A guard tube stands on the valve block of our hand-operated dispenser and takes the pull when the user lifts the pump against its stop. This ring clamps the guard to the block and closes the top of the housing around them.

Measure from the block's top face, up positive.
- Block: outside thread 32 x 1.5 from -10 mm to 0.
- Guard: a foot 29 mm across and 2.5 mm thick lies on the top face; the tube above it is 21.5 mm across.
- Housing: open mouth 48 mm across, its edge at -11.1 mm. The ring must cover the mouth but not bear on it.
- The pump's moving sleeve comes down to +8 mm.

The worst pull is a 40 N jerk, straight up. The ring is tightened by hand at assembly. Splashes of acid, bleach and ethanol, and steam at 121 °C. 20,000 a year.

All the clamping has to reach the guard's foot. The ceiling therefore sits 13 mm above the ring's lower edge, which leaves that edge 0.6 mm clear of the housing when the foot is tight.

The jerk is a light load: 40 N through a 2.5 mm ceiling at the thread's diameter is 0.16 MPa in shear (40 / (π x 32 x 2.5)). PP is ample for that and bears steam and splashes. The ring is moulded on an unscrewing core.

A solid ring from the thread out to the skirt would be 9 mm thick, and would sink and warp as it cooled. It is cored into two walls instead: a threaded one of about 2 mm, and a skirt of 2.2 mm, 50.2 mm across, which covers the housing's mouth. Twenty ribs on the skirt, 52 mm across, give the fingers hold.

The hole is 21.9 mm, for 0.2 mm of air round the guard.

The part in CadQuery (millimetres):

```python
"""Upper ring. Height 0 is its lower edge, 10.5 mm below the block's top face; up is positive."""

import cadquery as cq

DRAFT = 0.5
BLOCK_THREAD = (32, 1.5)
RIB_D, RIB_W, RIBS, RING_D = 52, 3.6, 20, 50.2
RING_H, RING_DEPTH, RING_TOP_D = 15.5, 13, 42
GUARD_D = 21.5


def round_piece(*points, rounds=None):
    """A round piece from half its section, in (radius, height); rounds gives a radius for the corners of that number."""
    section = cq.Sketch().polygon([*points, points[0]])
    for corner, radius in (rounds or {}).items():
        nearest = cq.selectors.NearestToPointSelector((*points[corner], 0))
        section = section.reset().vertices(nearest).fillet(radius)
    return cq.Workplane("XZ").placeSketch(section.reset()).revolve(360, (0, 0, 0), (0, 1, 0))


def grip_ribs(count, across, width, height):
    return (
        cq.Workplane("XY")
        .polarArray(across / 2 - 0.8, 0, 360, count)
        .rect(1.6, width)
        .extrude(height, taper=DRAFT)
    )


r, thread, hole, skirt = RING_D / 2, BLOCK_THREAD[0] / 2, GUARD_D / 2 + 0.2, RING_H - 3

ribs = grip_ribs(RIBS, RIB_D, RIB_W, skirt).intersect(
    round_piece((0, 0), (r + 2, 0), (r + 2, skirt - 2), (r - 0.6, skirt), (0, skirt))
)
ring = round_piece(
    (r - 2.2, 0), (r, 0), (r - 0.15, skirt), (RING_TOP_D / 2, RING_H), (hole, RING_H), (hole, RING_DEPTH),
    (thread, RING_DEPTH), (thread, 0.5), (thread + 2, 0.5), (thread + 2.15, RING_DEPTH), (r - 4.9, RING_DEPTH),
    (r - 2.35, skirt - 1.2),
    rounds={3: 3, 6: 0.6, 9: 0.6},
)

result = ring.union(ribs)
```
